This is the control panel on top of a robotic mower. It closes an opening in the sloping console and carries the controls. Positions are from the panel's middle, x down the slope and y across.

- Opening: 100 x 128 mm, corners R 6, in a 3 mm ASA wall that slopes 7°. It is cut straight down, so its upper and lower edges lean 7° from square to the panel. At least 7 mm of flat land surrounds it.
- Display: visible area 38 x 72 mm, centred at x = 19, under a clear window 44 x 78 x 1 mm.
- Four rubber keys, 11 mm, at x = 5 and 36, y = ±54. They clip into a 3 mm wall.
- Display board: its face lies 12 mm below the panel's outer face, on 2.9 mm thread-forming screws at (20.5, ±54) and (-10.5, ±25).
- Emergency stop at (-32, 52): 16 mm threaded body with a flat 7 mm from its axis, and a 19 mm nut behind. It takes a 150 N blow.
- Sun, rain, IP54. 10,000 a year.

The panel sits in full sun and carries bosses, a recess and shaped holes, so I mould it in ASA. It is 112 x 140 x 3 mm, which laps the opening by 6 mm all round as a bonding land against rain. A thin ring underneath drops into the opening and keeps the panel in place while the adhesive sets. It has 0.3 mm of play at the sides and the lower end, and about 1 mm at the upper end, where the opening's edge leans in under the panel. I break the ring near the stop button, where the nut and its spanner turn.

The window lies flush in a 1 mm recess and is bonded to a ledge 3 mm wide and 2 mm thick. Four bosses end 12 mm below the outer face and set the board's height, so the keys meet their switches.

The stop's hole keeps a flat, so the button can't turn when it is twisted to release. It lies 12 and 18 mm from the opening's edges, so a blow goes almost straight into the console. The outer edge is rounded 1.5 mm. Everything draws in one straight pull.

The model, in CadQuery:

```python
"""Panel."""

import math
import cadquery as cq

THIN = 2.5  # what is left between the screw holes and the outer face
PIN_DRAFT = 0.55
SIDES = (-1, 1)
PILOT = {2.9: 2.4, 3.5: 2.9, 4.2: 3.45}  # cored holes for thread-forming screws
PANEL = (62, 112, 140)  # its middle up the slope, length, width
PANEL_T = 3
LCD_X = 19  # on the panel, x runs down the slope from its middle
KEY_AT = [(x, s * 54) for s in SIDES for x in (36, 5)]
KEY_D = 11
STOP_AT = (-32, 52)
STOP_FLAT = 7  # from the button's axis, against turning
PANEL_LAP = 6
LCD_VIEW = (38, 72)
WINDOW = (LCD_VIEW[0] + 6, LCD_VIEW[1] + 6, 2, 1)  # length, width, corner, thickness
DISPLAY = (-15, 47, 61, 12)  # the board's x0, x1, half width, and its face below the panel's
DISPLAY_SCREWS = [(x, s * y) for x, y in ((20.5, 54), (-10.5, 25)) for s in SIDES]


def tan(degrees):
    return math.tan(math.radians(degrees))


def oblong(length, width, r, z0, z1, x=0):
    """A block with rounded upright edges, from z0 to z1, its middle at x."""
    return (
        cq.Workplane("XY", origin=(x, 0, z0))
        .rect(length, width)
        .extrude(z1 - z0)
        .edges("|Z")
        .fillet(r)
    )


def cored(points, root, tip, screw, floor):
    """Bosses for thread-forming screws, and their pilot holes from the tip to the floor."""
    height, depth = root - tip, floor - tip
    boss = cq.Solid.makeCone(2.1 * screw / 2, 2.1 * screw / 2 + height * tan(0.6), height)
    pilot = cq.Solid.makeCone(PILOT[screw] / 2, PILOT[screw] / 2 - depth * tan(PIN_DRAFT), depth)
    tips = cq.Workplane("XY", origin=(0, 0, tip)).pushPoints(points)
    return tips.eachpoint(lambda loc: boss.moved(loc)), tips.eachpoint(lambda loc: pilot.moved(loc))


_, length, width = PANEL
half_l, half_w = length / 2 - PANEL_LAP, width / 2 - PANEL_LAP
spigot_l, spigot_w = 2 * half_l - 1.5, 2 * half_w - 0.6
spigot_x = (1.2 - 0.3) / 2
bosses, pilots = cored(DISPLAY_SCREWS, -1, -DISPLAY[3], 2.9, -THIN)

# broken where the stop button's nut and its spanner turn
spigot = (
    oblong(spigot_l, spigot_w, 7, -PANEL_T - 2, -1, spigot_x)
    .cut(oblong(spigot_l - 2.8, spigot_w - 2.8, 7 - 1.4, -PANEL_T - 3, 0, spigot_x))
    .cut(cq.Workplane("XY", origin=(*STOP_AT, -PANEL_T - 3)).circle(14).extrude(PANEL_T + 3))
)

# 16 mm push button
stop = (
    cq.Workplane("XY", origin=(*STOP_AT, 0))
    .circle(8.1)
    .extrude(-PANEL_T)
    .cut(
        cq.Workplane("XY", origin=(*STOP_AT, 0))
        .center(STOP_FLAT + 1.1, 0)
        .rect(2, 12)
        .extrude(-PANEL_T)
    )
)

keys = cq.Workplane("XY").pushPoints(KEY_AT).circle(KEY_D / 2).extrude(-PANEL_T)

result = (
    oblong(length, width, 10, -PANEL_T, 0)
    .faces(">Z")
    .edges()
    .fillet(1.5)
    .union(spigot)
    .union(bosses)
    .cut(oblong(WINDOW[0] + 0.4, WINDOW[1] + 0.4, WINDOW[2] + 0.2, -WINDOW[3], 0, LCD_X))
    .cut(oblong(*LCD_VIEW, 1, -PANEL_T, 0, LCD_X))
    .cut(keys)
    .cut(stop)
    .cut(pilots)
)
```
